An idler gear passes the tool drive along the side of a robot's wrist. Design the pin on which its bearing sits. Heights are from the housing's flat aluminium face.

The bearing is 10 x 26 x 8; its outer ring turns with the gear. The gear spans heights 3 to 13, and its lower lip leaves a 23 mm opening. Thin keeper plates, 2.3 high, come within 13 mm of the idler's axis on one side and 19.5 on the other, and the gear's teeth run over them. On the axis the housing has an M6 thread; an M6 screw of class 12.9 with a 12 mm washer and a lock washer comes from above.

Both neighbouring gears push the same way: 930 N at peak, at height 8. The pin runs in a grease bath and must not let the inner ring creep. One per robot, 200 a year.

The inner ring stands still, so I let it slide on and clamp it endwise instead of pressing it.

The pin is turned from C45 in one piece: a foot 13 mm across and 4 high, then a 9.98 mm journal, with a 6.2 mm hole for the screw. The foot puts the bearing at 4 to 12, so the load acts at its middle, and the gear clears the keeper plates by 0.7 mm. It passes the gear's 23 mm opening and touches only the inner ring.

The journal ends at 11.8, 0.2 below the bearing's top. The washer therefore presses on the ring, not on the pin.

Friction holds the load: at 0.1, 930 N needs 9.3 kN of clamp. A torque wrench can miss the clamp by a quarter, so the screw is tightened to 13 kN, with about 14 N m; at least 9.7 kN is then left. At most it is 16.3 kN. The ring, whose bore has a 0.3 mm chamfer, then bears on the foot's shoulder with 16,300 / 44 = 370 MPa, which C45 stands, and the foot on the aluminium with 16,300 / 102 = 160 MPa. The load's tilt adds 930 x 8 / 204 = 36 MPa at one edge, 196 MPa in all, and takes as much from the other, where even 9.7 kN gives 95 MPa, so the foot doesn't lift. The housing's cast A356 only just stands that in temper T6, where a pressed face yields above some 200 MPa.

The washer touches the ring only from 10.6 to 12 mm, on 25 mm2, and bears on it with 16,300 / 25 = 650 MPa. It must therefore be of 300 HV; one of 200 HV could settle and lose clamp.

CAD program (CadQuery, mm):

```python
"""Idler pin."""

import cadquery as cq

BEARING = {"6000": (10, 26, 8)}
SLIDE = 0.02

IDLER_JOURNAL = BEARING["6000"][0] - SLIDE
IDLER_PIN_PROFILE = [(3.1, 0), (6.5, 0), (6.5, 4), (IDLER_JOURNAL / 2, 4), (IDLER_JOURNAL / 2, 11.5), (4.6, 11.8), (3.1, 11.8)]

pin = cq.Workplane("XZ").polyline(IDLER_PIN_PROFILE).close().revolve(360, (0, 0, 0), (0, 1, 0))

result = pin
```
